A delivery robot's drive and control units go on one tray, wired on the bench and then lowered into the frame. Make 200 a year.

Positions in mm from the tray's centre (x, y), then screw offsets:

- Frame pillars, M5, 15 high: ±110, ±143.
- M4 units: computer 0, −95 (±82, ±35); motor driver 0, 107 (±72, ±25); inertial unit −28, 15 (0, ±24); speaker 142, −95 (0, ±41); safety relay −140, −95 (0, ±55); chopper −128, 91 (0, ±36); contactors 104, 93 and 148, 93 (0, ±28).
- M3 boards, 6 above the tray: power 85, 7 (±75.5, ±43.5 and 0, ±24); control −112, 7 (±40.5, ±30.5).

Frame tubes bound it at x = ±175, y = −180 and y = 160. The units weigh about 2 kg and are screwed from above only. Dry, inside the body.

Once the tray is in the frame nobody can hold a nut beneath it, so every thread must belong to the tray. That points to pressed-in nuts and standoffs, and to a sheet soft enough to take them: 5052-H32, 2 mm thick.

The outline is 340 × 314 mm with 8 mm corners. It leaves 5 mm to the tubes at each side and 3 mm at the nearer end, so the loaded tray drops in. It stays flat, because 2 kg on four pillars needs no folded edges, and one laser cut makes the whole piece.

There are three hole sizes: four of 5.5 mm for the pillars' M5 screws, twenty of 5.4 mm for M4 press nuts, and ten of 4.2 mm for the boards' M3 standoffs. The nuts and screw ends have the pillars' 15 mm beneath them.

CAD program (CadQuery, mm):

```python
"""Electronics tray. Its centre, the brief's datum, lies at x = 0, y = -65, as y counts from the robot's middle; its top face is z = 0."""

import cadquery as cq

SIDES = (-1, 1)
CLEAR = {3: 3.4, 4: 4.5, 5: 5.5, 6: 6.6, 8: 9}
CLINCH = {3: (4.2, 6.3, 1.5), 4: (5.4, 7.9, 2)}  # self-clinching nuts: shank, body, height
SHEET = 2
TRAY_W, TRAY_L, TRAY_Y = 340, 314, -65
TRAY_SCREWS = [(s * 110, TRAY_Y + t * 143) for s in SIDES for t in SIDES]
COMPUTER_AT = (0, -160)
COMPUTER_FEET = [(s * 82, t * 35) for s in SIDES for t in SIDES]
DRIVER_AT = (0, 42)
DRIVER_FEET = [(s * 72, t * 25) for s in SIDES for t in SIDES]
CONTACTORS_AT = [(104, 28), (148, 28)]
CONTACTOR_FEET = [(0, s * 28) for s in SIDES]
RELAY_AT = (-140, -160)
RELAY_FEET = [(0, s * 55) for s in SIDES]
CHOPPER_AT = (-128, 26)
CHOPPER_FEET = [(0, s * 36) for s in SIDES]
IMU_AT = (-28, -50)
IMU_FEET = [(0, s * 24) for s in SIDES]
SPEAKER_AT = (142, -160)
SPEAKER_FEET = [(0, s * 41) for s in SIDES]
BOARD_EDGE = 4.5
POWER_BOARD, POWER_AT = (160, 96), (85, -58)
CONTROL_BOARD, CONTROL_AT = (90, 70), (-112, -58)


def moved(points, by):
    return [(x + by[0], y + by[1]) for x, y in points]


def board_holes(size):
    xs = (-1, 0, 1) if size[0] > 120 else SIDES
    return [(s * (size[0] / 2 - BOARD_EDGE), t * (size[1] / 2 - BOARD_EDGE)) if s else (0, t * size[1] / 4) for s in xs for t in SIDES]


UNIT_SCREWS = (moved(COMPUTER_FEET, COMPUTER_AT) + moved(DRIVER_FEET, DRIVER_AT) + moved(IMU_FEET, IMU_AT) + moved(SPEAKER_FEET, SPEAKER_AT)
               + moved(RELAY_FEET, RELAY_AT) + moved(CHOPPER_FEET, CHOPPER_AT) + [p for at in CONTACTORS_AT for p in moved(CONTACTOR_FEET, at)])
BOARD_SCREWS = moved(board_holes(POWER_BOARD), POWER_AT) + moved(board_holes(CONTROL_BOARD), CONTROL_AT)

tray = (
    cq.Workplane("XY", origin=(0, TRAY_Y, -SHEET))
    .box(TRAY_W, TRAY_L, SHEET, centered=(True, True, False))
    .edges("|Z").fillet(8)
    .faces(">Z").workplane(origin=(0, 0, 0))
    .pushPoints(TRAY_SCREWS).hole(CLEAR[5])
    .pushPoints(UNIT_SCREWS).hole(CLINCH[4][0])
    .pushPoints(BOARD_SCREWS).hole(CLINCH[3][0])
)

result = tray
```
